- Purpose: carry one corner of a loose-laid 17 kg floor panel on a shared pedestal, and guide the panel into place from 4 mm off.
- Datum: the grid corner, which is the pedestal's axis, at the top of its head.
- Pedestal head: 90 mm across, round or square, with a gasket that may be soft. Lugs 4 mm thick stand along both grid lines.
- Deck: 5 mm steel, underside at 32.9 mm, edges 0.2 mm inside the grid lines.
- Two steel frame tubes, 20 mm wide and 30 mm high, meet the foot at right angles to each other. Their tops touch the deck and their centrelines are 24 mm inside the grid lines. Their ends can be cut to suit.
- Load: up to 3 kN on one foot, 6 kN without collapse. A castor near the panel's edge must not tip it.
- All four feet must end in one plane after the frame is joined.
- Yearly need: 12,000.

To resist tipping, the foot must bear as near the panel's edge as it can, so it starts flush with both deck edges. It leans in 8 degrees from each. Over 32.9 mm that gives 4.6 mm of lead-in and brings the seat 4.9 mm inside the grid lines, clear of the lugs.

A stub of 40 x 40 x 4 mm S355 square tube does this without forming. Its 24 mm flats take the 20 mm frame tubes, and it welds to them and to the deck.

The inner half of the seat is cut back by 1 mm. The L that remains lies wholly on a round head and keeps the reaction toward the panel's edge on a soft gasket. Its area is about 273 mm², so 6 kN presses with 22 MPa.

Two parallel slanted saw cuts make the blank, 1.5 mm too long. The seats are milled after welding, which brings all four into one plane.

CAD program (CadQuery, mm):

```python
"""Corner foot. The back right foot, hanging from z = 0, the deck's underside, 32.9 mm above the top of the pedestal head.
The origin is on the tube's axis there, 20.5 mm inside both grid lines; the grid corner lies toward +X and +Y.
It seats on a quarter of a 90 mm pedestal head, round or square,
and its outer faces lie between the locating lugs of the head's gasket."""

from math import atan, degrees, radians, sqrt, tan
import cadquery as cq

HEIGHT = 40
SHEET_T, FACING_T = 5, 2  # the steel deck, and the floor covering glued on it
GLUE_T = 0.1  # the adhesive
DECK = HEIGHT - FACING_T - GLUE_T - SHEET_T  # underside of the sheet
FOOT, FOOT_WALL, LEAN = 40, 4, 8
RELIEF = 1  # of the inner half, so that the seat is an L along the grid lines
SLOPE = tan(radians(LEAN))
LEAD_IN = DECK * SLOPE
FOOT_TILT = degrees(atan(sqrt(2) * SLOPE))

bore = (
    cq.Workplane("XY")
    .rect(FOOT - 2 * FOOT_WALL, FOOT - 2 * FOOT_WALL)
    .extrude(DECK + FOOT, both=True)
    .edges("|Z")
    .fillet(FOOT_WALL)
)
seat = cq.Plane(origin=(-LEAD_IN, -LEAD_IN, -DECK), xDir=(1, -1, 0), normal=(0, 0, 1))
relief = cq.Workplane(seat).center(0, -FOOT / 2).rect(2 * FOOT, FOOT).extrude(RELIEF)

foot = (
    cq.Workplane("XY")
    .rect(FOOT, FOOT)
    .extrude(DECK + FOOT, both=True)
    .edges("|Z")
    .fillet(2 * FOOT_WALL)
    .cut(bore)
    .rotate((0, 0, 0), (-1, 1, 0), FOOT_TILT)
    .intersect(cq.Workplane("XY").rect(4 * FOOT, 4 * FOOT).extrude(-DECK))
    .cut(relief)
)

result = foot
```
